A drone's two-blade folding propeller needs its lower hub plate. It sits on the motor's 18 mm wide face, centred by a 4 mm stub and held by four M3 screws on a 12 mm circle. From the rotor axis, the blade pivots are at 21 mm on either side. Each is a shoulder screw: 2 mm of its 4 mm shoulder enters this plate, then an M3 thread with a nut beneath. On top stand 8 mm spacers, with 14 mm washers round them, and a second plate ties the pivots together above.

At 5,800 rpm each blade pulls outward with about 290 N on this plate, and lifts 19.5 N, acting 165 mm from the axis. Torque is 0.88 N m. The blades must fold at least 90 degrees either way. Balance matters. 900 a year.

Lift sets the thickness. If this plate carried a blade's moment alone, the pivot hole would see 19.5 x 144 = 2.8 N m. The plate is 14.3 mm wide there, less the 4 mm hole, so at 4 mm thick that is about 100 MPa. The load alternates in forward flight, so I want margin and take 7075-T6. Four millimetres also leave the nut something to clamp beyond the 2 mm of shoulder.

The outline is a flat symmetrical shape, 22 mm across the middle and rounded at 7 mm about each pivot, as wide as the washers. Its narrow plan lets the blades swing more than 110 degrees either way.

Laser cutting suits a flat plate, but its edge isn't good enough for a pivot. So stub hole and pivot holes are drilled and reamed in one jig, which keeps both blades at the same radius, and are plugged for anodising. Two 5 mm holes between screws and pivots take out weight.

CAD program (FreeCAD, mm):

```python
"""Yoke. The propeller hub's lower plate: on the motor's 4 mm stub and its four M3 on a 12 circle."""

import math
import FreeCAD as App
import Part
from FreeCAD import Vector

CLEAR = {2.5: 2.9, 3: 3.4, 4: 4.3, 5: 5.3}
PIVOT_D = 4
STUB_D = 4
PROP_PCD = 12
BLADE_PIVOT = 21
YOKE_T = 4
YOKE_END = 7
YOKE_WAIST = 11


def turned(point, angle):
    c, s = math.cos(math.radians(angle)), math.sin(math.radians(angle))
    return (point[0] * c - point[1] * s, point[0] * s + point[1] * c)


def holes(points, d):
    return [Part.makeCylinder(d / 2, YOKE_T, Vector(x, y, 0)) for x, y in points]


PROP_HOLES = [turned((PROP_PCD / 2, 0), 90 * k) for k in range(4)]


def yoke_outline():
    x, y = turned((YOKE_END, 0), math.degrees(math.acos((YOKE_WAIST - YOKE_END) / BLADE_PIVOT)))
    a, b = (x * YOKE_WAIST / YOKE_END, y * YOKE_WAIST / YOKE_END), (BLADE_PIVOT + x, y)
    edges = []
    for s in (1, -1):
        end_1, end_2 = Vector(s * b[0], -s * b[1], 0), Vector(s * b[0], s * b[1], 0)
        waist_1, waist_2 = Vector(s * a[0], s * a[1], 0), Vector(-s * a[0], s * a[1], 0)
        edges += [
            Part.Arc(end_1, Vector(s * (BLADE_PIVOT + YOKE_END), 0, 0), end_2).toShape(),
            Part.LineSegment(end_2, waist_1).toShape(),
            Part.Arc(waist_1, Vector(0, s * YOKE_WAIST, 0), waist_2).toShape(),
            Part.LineSegment(waist_2, Vector(-s * b[0], s * b[1], 0)).toShape(),
        ]
    return Part.Face(Part.Wire(edges))


yoke = yoke_outline().extrude(Vector(0, 0, YOKE_T))
yoke = yoke.cut(
    holes([(-BLADE_PIVOT, 0), (BLADE_PIVOT, 0)], PIVOT_D)
    + holes([(0, 0)], STUB_D)
    + holes(PROP_HOLES, CLEAR[3])
    + holes([(-12.5, 0), (12.5, 0)], 5)
)

result = yoke
Part.show(result)
```
